A pale ring frames the round push-button on a wearable control box and keeps the button from falling out. Take the inner side of the box's 1.5 mm face as zero, outward positive. The face has a 35.2 mm opening. Behind it, at the top, a key 3 mm wide and 1.1 mm deep runs from 20.25 to 21.75 mm off the centre. The button is 30.2 mm across, with a 32 mm flange from 0 to -1.05 mm and a tab at the top, 3 mm wide, that reaches 17 mm from the centre; it must not turn. A rubber washer, 26 to 40 mm in diameter, lies across the back of both. The face can take a 100 N knock and has to keep out splashes. 20,000 are needed each year.

I mould it in frosted polycarbonate, which is tough enough for knocks and gives the pale look without paint.

The visible tube is 35 mm outside and 30.6 mm inside, so it drops into the opening with 0.1 mm a side and gives the button 0.2 mm. It stands 0.3 mm proud of the face, with its edges rounded at 0.6 mm.

Behind the face a flange, 42 mm across and 1.1 mm thick, is glued to the shell and gives the washer a flat land. A 100 N knock on the ring averages about 0.25 N/mm² on that glue, and more at the side where it lands.

The back is recessed in a cone from 33 to 35 mm, where the button's flange sits. With a 30.6 mm bore the flange overlaps by 0.7 mm all round and can't come out.

Two notches at the top take the shell's key and the button's tab. The inner one leaves a web of only 0.2 to 0.3 mm between tube and flange, so filling there needs watching.

CAD program (OpenSCAD, mm):

```openscad
// Light ring. The pale ring round the button. z = 0 is the front shell's ceiling.

$fn = 192;

FLOOR = 1.5;
DIAL_D = 35;
DIAL_IN = 30.6;
DIAL_FLANGE = [33, 42];
FACE_FLANGE_T = 1.1;
KEY_W = 3;
KEY_NOTCHES = [1.4, 1.8];  // lengths of the light ring's inner and outer notch; the inner one leaves a web between ring and flange

inner = DIAL_IN / 2;
outer = DIAL_D / 2;
top = FLOOR + 0.3;
rounding = 0.6;
eps = 0.01;

module section() {
    polygon([
        [inner, 0],
        [DIAL_FLANGE[0] / 2, 0],
        [DIAL_FLANGE[0] / 2 + 1, -FACE_FLANGE_T],
        [DIAL_FLANGE[1] / 2, -FACE_FLANGE_T],
        [DIAL_FLANGE[1] / 2, 0],
        [outer, 0],
        for (a = [0 : 7.5 : 90])
            [outer - rounding + rounding * cos(a), top - rounding + rounding * sin(a)],
        for (a = [90 : 7.5 : 180])
            [inner + rounding + rounding * cos(a), top - rounding + rounding * sin(a)]
    ]);
}

// hangs down from z = above
module notch(d, long, above = 0) {
    translate([-(KEY_W + 0.3) / 2, d / 2 - long / 2, above])
        mirror([0, 0, 1])
            cube([KEY_W + 0.3, long, FACE_FLANGE_T + above + eps]);
}

difference() {
    rotate_extrude() section();

    // notches for the button's tab and the shell's key; the seal's land runs between
    notch(DIAL_FLANGE[0], KEY_NOTCHES[0]);  // ends at the ring's underside
    notch(DIAL_FLANGE[1], KEY_NOTCHES[1], above = eps);  // goes right through the flange
}
```
